Every plug of a data cable carries its type and serial number on top, where a technician reads it before plugging in.
- The plug's metal lid has a shallow recess for it, 32.1 mm long, 11.8 mm wide and 0.15 mm deep.
- This face slides into a close metal cage, so nothing may stand above the recess or lift at a corner.
- It must take small black print and stay on through handling and 0 to 70 °C.
- 200,000 are needed a year.

White self-adhesive polyester takes fine print and does not tear like paper when handled. At 0.1 mm thick it lies 0.05 mm below the rim of the recess, so the cage passes over it.

It is cut on a steel-rule die to 31.5 x 11 mm. That leaves 0.3 mm at each end and 0.4 mm at each side for placing it by hand without riding up on an edge. The corners are rounded to 0.5 mm, because a sharp corner is where a label starts to peel.

The part in CadQuery (millimetres):

```python
"""Label."""

import cadquery as cq

LABEL_L = 31.5
LABEL_W = 11
LABEL_T = 0.1
LABEL_R = 0.5

result = (
    cq.Workplane("XY")
    .rect(LABEL_L, LABEL_W)
    .extrude(LABEL_T)
    .edges("|Z")
    .fillet(LABEL_R)
)
```
